- Holds the two bearings of one guide shaft on an actuator.
- Datum: shaft axis at the bracket's rear face; depth runs backward.
- The bracket takes the first 6 mm of a ball bushing, 19 mm across and 29 mm long. The remaining 23 mm belong in this housing.
- Behind it sits a bronze bush, 14 mm across and 25 mm long.
- A 10 mm shaft slides through both and out of the back.
- Four M4 screws come through the bracket at ±9.5 mm in both directions and reach 8 mm deep.
- The actuator's frame begins 22.5 mm from the shaft axis; the mounting plate is also 22.5 mm away.
- Side load is 25 N on the shaft, up to 100 mm ahead of the bracket.
- 2,400 a year, two per actuator.

Both bearings must share one axis or the shaft binds. I turn the housing from 6061-T6 bar and cut both seats and the mounting face in one chucking.

The body is 35 mm in diameter and 55 mm long, leaving 5 mm to the frame and plate. The front seat is 19 mm to H7 and 23 mm deep. The step at its end and the bracket trap the ball bushing, so it needs no retaining rings. Next comes a 14 mm H7 seat for the pressed bronze bush, long enough to leave 0.2 mm between the bearings. A 12 mm hole behind it gives the shaft 1 mm of clearance all round and stops the bush moving back.

The M4 threads are 9.5 mm deep. They lie between seat and outside with about 2 mm of metal on either side, which sets the 35 mm diameter. The housing is clear anodised, with the fits masked.

The model, in build123d:

```python
"""Bushing housing. z runs forward along the shaft axis from the rear end; the face at z = 55 meets the bracket and is the brief's datum."""

import math
from build123d import *

CORE = {2: 1.6, 2.5: 2.05, 3: 2.5, 4: 3.3, 5: 4.2, 6: 5.0}  # tap drills, ISO coarse threads
PITCH = {2: 0.4, 2.5: 0.45, 3: 0.5, 4: 0.7, 5: 0.8, 6: 1.0}
POINT = 140  # drill point
LEAD_IN = 0.4
EDGE = 0.3
GUIDE_D = 10
HOUSING_D, HOUSING_L, HOUSING_SQUARE, HOUSING_THREAD, HOUSING_THREAD_DEPTH = 35, 55, 19, 4, 9.5
HOUSING_SCREWS = [(x * HOUSING_SQUARE / 2, y * HOUSING_SQUARE / 2) for x, y in ((1, 1), (-1, 1), (-1, -1), (1, -1))]
BUSHING_D, BUSHING_L, BUSHING_PILOT = 19, 29, 6  # LM10UU
STEADY_D = 14
STEADY_L = 25
STEADY_GAP = 0.2


def half_section(points):
    """The sketch of a turned piece from (diameter, z) points."""
    with BuildSketch(Plane.XZ) as sketch:
        with BuildLine():
            Polyline([(d / 2, z) for d, z in points], close=True)
        make_face()
    return sketch.sketch


class Bored(BasePartObject):
    """A hole from (diameter, depth) points, sunk into the face that the location stands on."""

    def __init__(self, points):
        corners = [(0, 0, 0), *[(d / 2, 0, -z) for d, z in points]]
        if points[-1][0]:
            corners.append((0, 0, -points[-1][1]))
        super().__init__(Solid.revolve(Face(Wire.make_polygon(corners)), 360, Axis.Z), mode=Mode.SUBTRACT)


def point_length(d):
    return d / 2 / math.tan(math.radians(POINT / 2))


def drilled_depth(d, depth):
    return depth + 2 * PITCH[d]


def tapped(d, depth):
    deep = drilled_depth(d, depth)
    return [(d, 0), (d, depth), (CORE[d], depth), (CORE[d], deep), (0, deep + point_length(CORE[d]))]


def seat(d, depth, lead=LEAD_IN):
    return [(d + 2 * lead, 0), (d, lead), (d, depth)]


HOUSING_OUTSIDE = [(HOUSING_D - 2 * LEAD_IN, 0), (HOUSING_D, LEAD_IN), (HOUSING_D, HOUSING_L - EDGE), (HOUSING_D - 2 * EDGE, HOUSING_L)]
HOUSING_SEAT, HOUSING_BORE = BUSHING_L - BUSHING_PILOT, GUIDE_D + 2
STEADY_SEAT = HOUSING_SEAT + STEADY_GAP + STEADY_L
HOUSING_INSIDE = [*seat(BUSHING_D, HOUSING_SEAT), (STEADY_D + 2 * LEAD_IN, HOUSING_SEAT), (STEADY_D, HOUSING_SEAT + LEAD_IN),
                  (STEADY_D, STEADY_SEAT), (HOUSING_BORE, STEADY_SEAT), (HOUSING_BORE, HOUSING_L)]

with BuildPart() as housing:
    revolve(half_section([(0, 0), *HOUSING_OUTSIDE, (0, HOUSING_L)]), Axis.Z)
    with Locations((0, 0, HOUSING_L)):
        Bored(HOUSING_INSIDE)
    with Locations([(x, y, HOUSING_L) for x, y in HOUSING_SCREWS]):
        Bored(tapped(HOUSING_THREAD, HOUSING_THREAD_DEPTH))

result = housing.part
```
